- The floor of a robot vacuum's mains dock: it carries turbine and power supply, and ties the housings together.
- Datum: x from the centreline, y back from the front, z up from the table. Millimetres.
- Lower housing: 240 × 155 outside, 2.5 wall, foot at z 1.5. Its deck's underside is at z 113.5, with screw holes at (±103, 36) and (±103, 139); the upper housing's blind holes start at z 116.
- Front panel: hollow, back face of radius 247.5 about (0, −225); bosses at x ±72, z 16, ending at y 22.
- Turbine's shroud, 0.8 kg loaded: underside z 11.5, screws at (20, 98), (77, 65), (77, 131).
- Supply: underside z 11.5, screws at (−68, 47), (−68, 135).
- Air elbow: underside z 17.6 at (0, 52).
- Cord, 5 across: axis x −20, z 8; held at y 145 against a 60 N pull.
- Feet: four, 12 across and 1.5 high, glued under the base at (±85, 34) and (±85, 139).
- No mains part may be reached from below.
- 60,000 a year.

Mains parts stand on this base, so it is ABS of V0 grade, injection-moulded as a 2.5 mm plate that fits inside the housing with 0.3 mm of gap.

Four towers rise to the deck. One screw from below, up through each tower's top, clamps base, lower and upper housing at once. The towers are hollow from below and tapered alike inside and out, so their wall stays near 1.9 mm over 110 mm of height.

Turbine and supply stand on bosses 7.5 mm above the plate. That gives the screws 8.5 mm of hole and still leaves 1.5 mm of closed floor, so none of these screws can be touched from below.

The panel's two lugs have slots open at the top, which the mould forms without slides; side webs stiffen them. A low rib props the air elbow. At the rear, a 2 mm ridge under the cord and two bosses beside it make the seat for a clamp.

CAD program (build123d, mm):

```python
"""Dock base. Its y counts from the docked robot's centre: the brief's y plus 164. x and z are the brief's."""

from math import acos, atan2, cos, degrees, hypot, radians, sin, tan
from build123d import *

def polar(radius, angle, centre=(0, 0)):
    return centre[0] + radius * cos(radians(angle)), centre[1] + radius * sin(radians(angle))


def pair(*points):
    """Each point, and its twin across the centreline, at -x."""
    return [(side * x, y) for x, y in points for side in (1, -1)]


def slope(angle):
    return tan(radians(angle))


WALL = 2
DRAFT = 0.6
FILLET = WALL / 2
PILOT = 2.3
CLEAR = 3.2
BOSS = 6
DOCK_X = 120
DOCK_Y = (164, 319)
DOCK_CORNER = 14
FOOT = 1.5
SEAM = 116
PANEL_WRAP = 183
RECESS_R = 245
RECESS_DEPTH = 20
RECESS_CENTRE = (0, DOCK_Y[0] + RECESS_DEPTH - RECESS_R)
MOUTH_Z = (15, 44)
DOCK_WALL = 2.5
DOCK_TOWERS = pair((103, 200), (103, 303))
PANEL_SCREWS = pair((72, 16))
CLAMP_Y = 309
CLAMP_Z = (6, 10)
RISER = (0, 216)
TURBINE = (58, 262)
SHROUD_Z = 11.5
SHROUD_SCREWS = [polar(38, angle, TURBINE) for angle in (60, 180, 300)]
SUPPLY_SCREWS = [(-68, 211), (-68, 299)]
CORD = (-20, 8)
CLAMP_SCREWS = [(CORD[0] + side * 7, CLAMP_Y) for side in (1, -1)]


def rect(u0, u1, v0, v1, r=0):
    with BuildSketch() as sketch:
        with Locations(((u0 + u1) / 2, (v0 + v1) / 2)):
            RectangleRounded(abs(u1 - u0), abs(v1 - v0), r) if r else Rectangle(abs(u1 - u0), abs(v1 - v0))
    return sketch.sketch


def discs(d, *centres, bore=0):
    with BuildSketch() as sketch:
        with Locations(*(centres or [(0, 0)])):
            Circle(d / 2)
            if bore:
                Circle(bore / 2, mode=Mode.SUBTRACT)
    return sketch.sketch


def polygon(*corners, r=0):
    if sum(a[0] * b[1] - a[1] * b[0] for a, b in zip(corners, corners[1:] + corners[:1])) < 0:
        corners = corners[::-1]
    with BuildSketch() as sketch:
        Polygon(*corners, align=None)
        if r:
            fillet(sketch.vertices(), r)
    return sketch.sketch


def hull(*circles):
    """The belt line round circles (centre, radius), given anticlockwise."""
    normals = [degrees(atan2(b[1] - a[1], b[0] - a[0]) - acos((r - s) / hypot(b[0] - a[0], b[1] - a[1]))) for (a, r), (b, s) in zip(circles, circles[1:] + circles[:1])]
    with BuildSketch() as sketch:
        with BuildLine():
            for k, (centre, r) in enumerate(circles):
                after, s = circles[(k + 1) % len(circles)]
                CenterArc(centre, r, normals[k - 1], (normals[k] - normals[k - 1]) % 360)
                Line(polar(r, normals[k], centre), polar(s, normals[k], after))
        make_face()
    return sketch.sketch


PLANES = {"x": (Plane.YZ, 1), "y": (Plane.XZ, -1), "z": (Plane.XY, 1)}  # sketches lie in (y, z), (x, z) and (x, y)


def prism(sketch, start, end, along="z", draft=DRAFT):
    """A sketch extruded from the level start, where it has its size, to the level end, narrowing by the draft."""
    plane, way = PLANES[along]
    plane, run = plane.offset(way * start), plane.z_dir * way * (end - start)
    solids = [Solid.extrude(plane * face, run) for face in sketch.faces()]
    if draft:
        solids = [s.draft([f for f in s.faces() if abs(f.normal_at().dot(plane.z_dir)) < 0.01], Plane(plane.origin, z_dir=run), draft) for s in solids]
    return Part(solids)


def turned(*profile, at=(0, 0)):
    """A profile of (radius, z) revolved about an upright axis; a third number rounds that corner."""
    section = polygon(*(corner[:2] for corner in profile)).face()
    for r, z, radius in (corner for corner in profile if len(corner) > 2):
        section = section.fillet_2d(radius, [section.vertices().sort_by_distance((r, z))[0]])
    return Solid.revolve(Plane.XZ * section, 360, Axis.Z).moved(Pos(*at))


def round_roots(builder, radius, where=lambda edge: True):
    """Fillets the corners in which the last feature meets the piece."""
    fillet(builder.edges(Select.NEW).filter_by(where), radius)


def pad(sketch, root, tip, along="z", draft=DRAFT):
    add(prism(sketch, root, tip, along, draft))


def rib(sketch, tip, root, along="z"):
    """A pad whose sketch gives its size at the tip."""
    add(prism(sketch, tip, root, along, -DRAFT))


def plate(sketch, start, end, along="z"):
    add(prism(sketch, start, end, along, 0))


def pocket(sketch, mouth, floor, along="z", draft=DRAFT):
    cut(prism(sketch, mouth, floor, along, draft))


def pierce(sketch, start, end, along="z"):
    cut(prism(sketch, start, end, along, 0))


def cut(*solids):
    add(list(solids), mode=Mode.SUBTRACT)


def holes(profile, points, mouth, floor, along):
    """Cuts a turned profile of (radius, depth) at each point."""
    plane, way = PLANES[along]
    inward = way * (1 if floor > mouth else -1)
    pin = turned((0, 0), *((r, inward * depth) for r, depth in profile), (0, way * (floor - mouth)))
    cut(*(pin.moved(plane.offset(way * mouth).location * Pos(*point)) for point in points))


def pilot(d, points, mouth, floor, along="z"):
    """Tapered holes with a lead-in chamfer, as for screws; they have their size 4 mm in."""
    r = lambda depth: d / 2 + (4 - depth) * slope(DRAFT)
    holes([(r(0.3) + 0.25, 0), (r(0.3), 0.3), (r(abs(floor - mouth)), abs(floor - mouth))], points, mouth, floor, along)


def bosses(points, tip, root, depth, along="z"):
    """Screw bosses with their pilot holes."""
    rib(discs(BOSS, *points), tip, root, along)
    pilot(PILOT, points, tip, tip + depth * (1 if root > tip else -1), along)


def dock_plan(inset):
    return rect(-DOCK_X + inset, DOCK_X - inset, DOCK_Y[0] + inset, DOCK_Y[1] - inset, DOCK_CORNER - inset)


top, deck = FOOT + DOCK_WALL, SEAM - DOCK_WALL
with BuildPart() as base:
    plate(dock_plan(DOCK_WALL + 0.3) - discs(2 * (RECESS_R + DOCK_WALL + 0.3), RECESS_CENTRE), FOOT, top)
    rib(discs(12.6, *DOCK_TOWERS), deck, top - 1)
    round_roots(base, FILLET)
    pocket(discs(11.2, *DOCK_TOWERS), FOOT, deck - WALL)
    pierce(discs(CLEAR, *DOCK_TOWERS), deck - WALL, deck)
    bosses(SHROUD_SCREWS + SUPPLY_SCREWS, SHROUD_Z, top, 8.5)
    # lugs for the panel's screws, and the saddle under the elbow
    for x, z in PANEL_SCREWS:
        pad(rect(x - 8, x + 8, PANEL_WRAP + 3, PANEL_WRAP + 5.2), top, z + 5)
        pad(rect(x - 8, x - 6.4, PANEL_WRAP + 4, PANEL_WRAP + 14) + rect(x + 6.4, x + 8, PANEL_WRAP + 4, PANEL_WRAP + 14), top, z)
        pierce(hull(((x, z), CLEAR / 2), ((x, z + 10), CLEAR / 2 + 0.2)), PANEL_WRAP + 2, PANEL_WRAP + 6, "y")
    pad(rect(-14, 14, RISER[1] - 1, RISER[1] + 1), top, MOUTH_Z[0] + WALL + 0.5)
    # the saddle and bosses of the cord's clamp
    pad(rect(CLAMP_SCREWS[1][0], CLAMP_SCREWS[0][0], CLAMP_Y - 1, CLAMP_Y + 1), top, CLAMP_Z[0])
    bosses(CLAMP_SCREWS, CLAMP_Z[1], top, 7.4)

result = base.part
```
